At the tip of a robot arm a bevel pair turns a spindle that lies across the arm. Design its housing. Datum: where the two axes meet.

- Wheel: 62 mm across, 12 to 31 inward on the spindle. It may stand out at the top.
- Pinion: 33 mm across, 21 to 46 behind on its shaft.
- Spindle bearings: 6906 (47 x 9), outer face 59 inward; 6004 (42 x 12), outer face 38 outward.
- Pinion shaft, pointing back along the arm: two 6201 (32 x 10), from 50 to 60 and 86 to 96 behind.
- The arm's flange meets the housing 96 behind. Four M6 screws: 28 outward and 25 inward, 21.5 above and below. Two 6 mm dowels on the axis's level: 30 outward, 27 inward.
- A tray hangs below on two M5 screws, 66 behind, 25 outward and 23 inward; its seat is 32 below.
- Loads: 30 N·m on the spindle, 34 N·m about the arm. Every gram hangs far out.
- Gears go in from above. 60 a year.

Two gears mesh well only if three bearing bores stay true to each other. That calls for one solid block with the bores finished on a mill. As weight at the tip bends the arm, the block is aluminium 6061-T6, 97 x 138 x 60 mm.

A pocket goes right through from top to bottom. It lets the gears in from above and gives the 62 mm wheel room in a block only 60 high. The pocket starts 33 mm ahead of the spindle's axis, 2 mm clear of the wheel.

The bearings are pressed in. Each seat is bored 0.02 under size, with a smaller bore behind it as a shoulder. The pinion's two bearings share one 46 mm deep seat, so they cannot be out of line. The spindle's bearings sit 86 mm apart between centres, and the 34 N·m loads each with about 400 N.

The rear face has four M6 threads, 14 deep, and two dowel holes, 9 deep. The underside has two M5 threads for the tray.

The model, in FreeCAD:

```python
"""Spindle block."""

import FreeCAD as App
import Part
from FreeCAD import Vector

PITCH = {3: 0.5, 4: 0.7, 5: 0.8, 6: 1, 8: 1.25, 10: 1.5, 12: 1.75, 14: 2, 16: 2}
SIDES = (-1, 1)
ARM_X = -315
ARM_H = 137
SPINDLE_V = -900
BLOCK_X, BLOCK_V, BLOCK_H = (-353, -256), (-42, 96), (105, 165)  # x (inward) and h (up) from the whole machine's zero, v (backward) from the spindle's axis
POCKET_X, POCKET_V, POCKET_R = (-333, -279.5), (-33, 46), 6.5
NOSE_SCREWS = [(x, ARM_H + s * 21.5) for x in (-343, -290) for s in SIDES]
NOSE_DOWELS, DOWEL_DEPTH = ((-345, ARM_H), (-288, ARM_H)), 9
TRAY_SCREWS = [(x, SPINDLE_V + 66) for x in (-340, -292)]
PINION_SEATS = (50, 86)
BEARINGS = {"6906": (30, 35.2, 47, 9), "6004": (20, 27, 42, 12), "6201": (12, 18.4, 32, 10)}  # bore, inner ring, outside, width
SEAT_PRESS, SEAT_SHOULDERS = 0.02, {"6906": 43, "6004": 38, "6201": 27}  # N7 seats, and the bores behind them
X, Y, Z = Vector(1, 0, 0), Vector(0, 1, 0), Vector(0, 0, 1)


def block(x0, x1, y0, y1, z0, z1):
    return Part.makeBox(x1 - x0, y1 - y0, z1 - z0, Vector(x0, y0, z0))


def holes(points, way, d, depth):
    return [Part.makeCylinder(d / 2, depth, Vector(*p), way) for p in points]


def drilled(points, way, d, depth):
    """Blind holes that end in the drill's point."""
    tips = [Part.makeCone(d / 2, 0, 0.3 * d, Vector(*p) + way * depth, way) for p in points]
    return holes(points, way, d, depth) + tips


def blind_threads(points, way, d, depth):
    return holes(points, way, d, depth) + drilled(points, way, d - PITCH[d], depth + 3 * PITCH[d])


def lead_in(points, way, d, size=0.5):
    return [Part.makeCone(d / 2 + size, d / 2, size, Vector(*p), way) for p in points]


SEAT_DEPTHS = {"6906": BEARINGS["6906"][3], "6004": BEARINGS["6004"][3], "6201": BLOCK_V[1] - PINION_SEATS[0]}


def make_spindle_block():
    """Holds the bevel pair; its origin is where their axes meet."""
    (x0, x1), (p0, p1), (h0, h1) = ([x - ARM_X for x in BLOCK_X], [x - ARM_X for x in POCKET_X], [h - ARM_H for h in BLOCK_H])
    body = block(x0, x1, *BLOCK_V, h0, h1)
    pocket = block(p0, p1, *POCKET_V, h0, h1)
    corners = [e for e in pocket.Edges if abs(e.Vertexes[0].Z - e.Vertexes[1].Z) > 1]
    cuts = [pocket.makeFillet(POCKET_R, corners)]
    for at, way, bearing, wall in (((x1, 0, 0), -X, "6906", x1 - p1), ((x0, 0, 0), X, "6004", p0 - x0), ((0, BLOCK_V[1], 0), -Y, "6201", BLOCK_V[1] - POCKET_V[1])):
        d = BEARINGS[bearing][2]
        cuts += holes([at], way, d - SEAT_PRESS, SEAT_DEPTHS[bearing])
        cuts += holes([at], way, SEAT_SHOULDERS[bearing], wall + 0.5)
        cuts += lead_in([at], way, d - SEAT_PRESS)
    cuts += blind_threads([(x - ARM_X, BLOCK_V[1], h - ARM_H) for x, h in NOSE_SCREWS], -Y, 6, 14)
    dowels = [(x - ARM_X, BLOCK_V[1], h - ARM_H) for x, h in NOSE_DOWELS]
    cuts += holes(dowels, -Y, 6, DOWEL_DEPTH)
    cuts += drilled(dowels, -Y, 5.8, DOWEL_DEPTH + 1)
    cuts += blind_threads([(x - ARM_X, v - SPINDLE_V, h0) for x, v in TRAY_SCREWS], Z, 5, 10)
    for tool in cuts:
        body = body.cut(tool)
    return body.removeSplitter()


result = make_spindle_block()
Part.show(result)
```
